Four legs hold up a crop-spraying drone, and each needs a joint to the flat underside of the central hub, a nylon floor 3 mm thick. The leg is an aluminium tube, 20 mm outside with a 1.5 mm wall, that leans outward by 20.5° from the vertical and ends 9 mm short of the floor, measured along its axis; its foot stands 188 mm farther out than the point where that axis meets the floor. At touchdown the foot is pushed up with 245 N, and in flight the tank pulls the leg down with up to 200 N. It must allow a bent leg to be replaced, it is splashed with fertiliser and pesticide, and production takes 12,000 a year.

The worst load is touchdown: 245 N × 0.188 m = 46 N m at the hub. The slanted shape would be slow to machine, so I mould it in glass-filled nylon, which also stands the chemicals, and drill only the leg's seat and the bolt holes.

A collar 27 mm outside takes the tube over 39 mm of its length. Its full ring has about 1,350 mm³ of section, so 46 N m gives 34 MPa. A rib on the inner side braces it to the base.

The base is 4.5 mm thick and 46 × 50 mm, to spread the load over the hub's thin floor. Four M4 bolts stand 28 mm apart in the direction of lean and 38 mm across it.

The lower part of the collar is slit and closed by an M3 screw, which takes out play. An M3 bolt through collar and tube carries the tank's pull, so grip alone need not. With the skid off and the tank clamp undone, undo both and the leg slides out.

CAD program (CadQuery, mm):

```python
"""Leg socket. z runs up the leg's axis and x outward, square to it; the origin is where that axis meets the hub's floor."""

import math
import cadquery as cq

DRAFT = 0.6  # degrees, on deep walls and cores
LEAN = math.tan(math.radians(DRAFT))
LEAD_IN = 0.7  # chamfer at the mouth of a seat
LEG_TILT = 20.5
LEG_D = 20
LEG_HEAD = 9
CLAMP_D, SLIT, LUG_X, LUG_H = 27, 2.5, 17.5, 7
LEG_BOLTS, LEG_PLATE, LEG_SOCKET_L = [(x, y) for x in (-22, 6) for y in (-19, 19)], 4.5, 48
SOCKET_LUG = -40
SOCKET_BOLT, CROSS_SEAT = -26, 14.2  # an M3 cross bolt pins the leg in the socket


def parted(sketch, half, draft=DRAFT):
    """Extrudes a sketch both ways from a parting plane, with draft."""
    return sketch.extrude(half, taper=draft).mirror("XZ", union=True)


def rectangle(x0, x1, z0, z1):
    return cq.Workplane("XZ").polyline([(x0, z0), (x1, z0), (x1, z1), (x0, z1)]).close()


def turned(profile):
    """Revolves a profile of (radius, z)."""
    return cq.Workplane("XZ").polyline(profile).close().revolve(360, (0, 0, 0), (0, 1, 0))


def level(body):
    return body.rotate((0, 0, 0), (0, 1, 0), LEG_TILT)


def leg_bore(z_mouth, z_end):
    """The seat of a leg as moulded, from 1 outside its mouth: with lead-in, draft and stock for the drill."""
    r = LEG_D / 2 - 0.1
    return turned([
        (0, z_mouth),
        (r + LEAD_IN + 1, z_mouth),
        (r, z_mouth + LEAD_IN + 1),
        (r - LEAN * (z_end - z_mouth), z_end),
        (0, z_end),
    ])


def slit(z_mouth, z_end):
    reach = LUG_X + 8
    return (
        cq.Workplane("XY", origin=(reach / 2, 0, z_mouth))
        .rect(reach, SLIT)
        .extrude(z_end - z_mouth, taper=DRAFT)
    )


def clamp_lug():
    """An ear on a slit collar, for an M3 screw along y."""
    ear = (
        cq.Workplane("XZ", origin=(0, 0, SOCKET_LUG))
        .moveTo(9, -4.6)
        .lineTo(LUG_X, -4.6)
        .threePointArc((LUG_X + 4.6, 0), (LUG_X, 4.6))
        .lineTo(9, 4.6)
        .close()
    )
    return parted(ear, LUG_H, 1)


def cross_seat(side):
    """Flat seat for the head or the nut of a cross bolt along y."""
    return cq.Workplane(obj=cq.Solid.makeCone(
        4, 3.8, CROSS_SEAT - 11, cq.Vector(0, side * 11, SOCKET_BOLT), cq.Vector(0, side, 0)
    ))


def collar(z0, z1):
    tube = cq.Workplane("XY", origin=(0, 0, z0 - 1)).circle(CLAMP_D / 2).extrude(z1 - z0 + 2)
    return tube.intersect(parted(rectangle(-20, 20, z0, z1), 20))


plate = parted(rectangle(-29, 17, -LEG_PLATE, 4), 25)
rib = parted(cq.Workplane("XZ").polyline([(-26, -2), (-1, -24), (-8, -2)]).close(), 1.6, 1)
above = cq.Workplane("XY").box(120, 120, 60, centered=(True, True, False))

socket = (
    collar(-LEG_SOCKET_L, 6)
    .union(level(plate))
    .union(level(rib))
    .cut(level(above))
    .union(clamp_lug())
    .union(cross_seat(1))
    .union(cross_seat(-1))
)

# the rooms of the moulding
socket = (
    socket.cut(leg_bore(-LEG_SOCKET_L - 1, -LEG_HEAD))
    .cut(slit(-LEG_SOCKET_L - 1, SOCKET_LUG + 16))
    .cut(turned([(0, -LEG_HEAD - 1), (7.7, -LEG_HEAD - 1), (7.5, 8), (0, 8)]))
)

# the leg's hole ends in the drill's point
drilled = turned([
    (0, -LEG_SOCKET_L - 1),
    (LEG_D / 2, -LEG_SOCKET_L - 1),
    (LEG_D / 2, -LEG_HEAD),
    (0, -LEG_HEAD + 0.3 * LEG_D),
])
lug_hole = cq.Workplane("XZ", origin=(LUG_X, 0, SOCKET_LUG)).circle(1.6).extrude(LUG_H + 1, both=True)
cross_hole = cq.Workplane("XZ", origin=(0, 0, SOCKET_BOLT)).circle(1.6).extrude(CROSS_SEAT + 1, both=True)
bolt_holes = cq.Workplane("XY").pushPoints(LEG_BOLTS).circle(2.2).extrude(-LEG_PLATE)

result = socket.cut(drilled).cut(lug_hole).cut(cross_hole).cut(level(bolt_holes))
```
